Warm air, about 5.5 l/s, leaves a server power supply through this part, which must keep out fingers and tools with openings of at most 5 mm. It lies against the back of a 1 mm steel front frame, whose flanges have their inner faces at y 40.5 (far side), z 2 and z 84, measured from the case's centre line and underside. The frame's window for the air spans y ±38 and z 5.5 to 81.5, less the steel round the inlet (y below −4 above z 52, with a corner slanting down to y −13 at z 46), the lights (y below −13 above z 38) and the handle screws (y below −28 above z 19, and y above 28 from z 20 to 39). Two M3 handle screws pass at y ±34.5, z 29.5, with nuts behind. An inlet's snaps reach to y −8.5 above z 54, and light holders come down to z 45.3 at y −20.5 and −30. Threaded collars stand in from the frame's flanges at the top (y 0) and on the far side (z 19.5, 62 and 74.3), and an earth lug hangs there down to z 54. The part must be reliably earthed through the frame and look black from outside; 60,000 are made a year.

Air wants open area and the punch wants metal between holes. Hexagons 3.2 mm across flats at 4.2 mm pitch give (3.2 / 4.2)² = 58% open, with 1 mm webs, equal to the sheet's thickness. Across corners a hole is 3.7 mm, inside the 5 mm limit.

The sheet is 1 mm plain steel, stamped and perforated over several stations. It is spot-welded into the frame bare, so the welds earth it, and painted black afterwards, with the frame masked so that its threads and the earth lug's seat stay bare.

Three flanges, 11 mm deep, lie inside the frame's. The bottom one runs the full width. The top one starts at y 3.5, beside the collar. The far one spans only z 37 to 52, between the handle's nut and the earth lug.

The outline steps back to y −7.5 beside the inlet and to z 44.5 under the lights. Beside the inlet the sheet laps the frame by only 3.5 mm, less than the 4 to 5 mm of a spot weld in 1 mm steel, so there it backs the inlet's seat unwelded and the flanges take the welds. At the handle the sheet stays whole but for two 3.4 mm holes, which doubles the steel under the screws.

CAD program (FreeCAD, mm):

```python
"""Grille. Spot-welded into the frame by three flanges; it backs the inlet's seat unwelded. The welds earth it."""

import math
import FreeCAD as App
import Part
from FreeCAD import Vector

WIDTH = 85
HEIGHT = 86
T, BEND_R = 1.0, 1.0  # sheet, inside radius of its bends
CORNER = T + BEND_R
SIDE = WIDTH / 2  # outside of the case
INNER = SIDE - T  # outside of the frame's flanges
FLANGE_END = 11
WINDOW = [(38, 81.5), (-4, 81.5), (-4, 52), (-13, 46), (-13, 38), (-28, 38), (-28, 19), (-38, 19),
          (-38, 5.5), (38, 5.5), (38, 20), (28, 20), (28, 39), (38, 39)]
VENT_AF, VENT_PITCH, VENT_TOP = 3.2, 4.2, 78.1
GRILLE_HALF, GRILLE_Y, GRILLE_Z = INNER - T - CORNER, -7.5, (2 * T + CORNER, HEIGHT - 2 * T - CORNER)
GRILLE_TOP_Y, GRILLE_FAR_Z = 3.5, (37, 52)  # its flanges keep clear of the collars, the earth lug and the nuts
GRILLE = [(GRILLE_HALF, GRILLE_Z[1]), (GRILLE_Y, GRILLE_Z[1]), (GRILLE_Y, 53), (-15, 47), (-15, 44.5), (-GRILLE_HALF, 44.5), (-GRILLE_HALF, GRILLE_Z[0]), (GRILLE_HALF, GRILLE_Z[0])]
HANDLE_Z = 29.5
HANDLE_PITCH = 69


def outline(points):
    """Closed wire through (y, z) points in the outer face of the sheet."""
    return Part.makePolygon([Vector(0, y, z) for y, z in points + points[:1]])


def folded(placement, root, edge, length):
    """Flange bent back from the sheet: it leaves the sheet at root and its outside lies at edge."""
    way = math.copysign(1, edge - root)
    bend = Vector(CORNER, edge - way * CORNER, 0)
    middle = Vector(-math.sqrt(0.5), way * math.sqrt(0.5), 0)
    p1 = Vector(0, root, 0)
    p2 = Vector(0, edge - way * CORNER, 0)
    p3 = Vector(CORNER, edge, 0)
    p4 = Vector(FLANGE_END, edge, 0)
    p5 = Vector(FLANGE_END, edge - way * T, 0)
    p6 = Vector(CORNER, edge - way * T, 0)
    p7 = Vector(T, edge - way * CORNER, 0)
    p8 = Vector(T, root, 0)
    profile = Part.Wire([
        Part.LineSegment(p1, p2).toShape(),
        Part.Arc(p2, bend + middle * CORNER, p3).toShape(),
        Part.LineSegment(p3, p4).toShape(),
        Part.LineSegment(p4, p5).toShape(),
        Part.LineSegment(p5, p6).toShape(),
        Part.Arc(p6, bend + middle * BEND_R, p7).toShape(),
        Part.LineSegment(p7, p8).toShape(),
        Part.LineSegment(p8, p1).toShape(),
    ])
    flange = Part.Face(profile).extrude(Vector(0, 0, length))
    flange.Placement = placement
    return flange


HANDLE_SEATS = [(side * HANDLE_PITCH / 2, HANDLE_Z) for side in (-1, 1)]

window = Part.Face(outline(WINDOW))
rim = outline(GRILLE)
rise = VENT_PITCH * math.sqrt(3) / 2


def is_vent(y, z):
    spot = Part.Vertex(0, y, z)
    return window.distToShape(spot)[0] < 1e-6 and rim.distToShape(spot)[0] > VENT_AF


def vent(y, z):
    """Hexagonal hole with corners at its top and bottom."""
    radius = VENT_AF / 2 / math.cos(math.pi / 6)
    corners = [(y + radius * math.sin(i * math.pi / 3), z + radius * math.cos(i * math.pi / 3)) for i in range(6)]
    return Part.Face(outline(corners)).extrude(Vector(T, 0, 0))


spots = [((column + row % 2 / 2) * VENT_PITCH - T, VENT_TOP - row * rise) for row in range(20) for column in range(-9, 9)]
vents = [vent(y, z) for y, z in spots if is_vent(y, z)]

upright = App.Placement(Vector(0, GRILLE_HALF, 0), App.Rotation(Vector(1, 0, 0), 90))
top_flange = folded(upright, GRILLE_Z[1] - 1, HEIGHT - 2 * T, GRILLE_HALF - GRILLE_TOP_Y)
bottom_flange = folded(upright, GRILLE_Z[0] + 1, 2 * T, 2 * GRILLE_HALF)
far_flange = folded(App.Placement(Vector(0, 0, GRILLE_FAR_Z[0]), App.Rotation()), GRILLE_HALF - 1, INNER - T, GRILLE_FAR_Z[1] - GRILLE_FAR_Z[0])

grille = Part.Face(rim).extrude(Vector(T, 0, 0))
for y, z in HANDLE_SEATS:
    grille = grille.cut(Part.makeCylinder(3.4 / 2, T, Vector(0, y, z), Vector(1, 0, 0)))
grille = grille.multiFuse([top_flange, bottom_flange, far_flange]).removeSplitter()

result = grille.cut(vents)
Part.show(result)
```
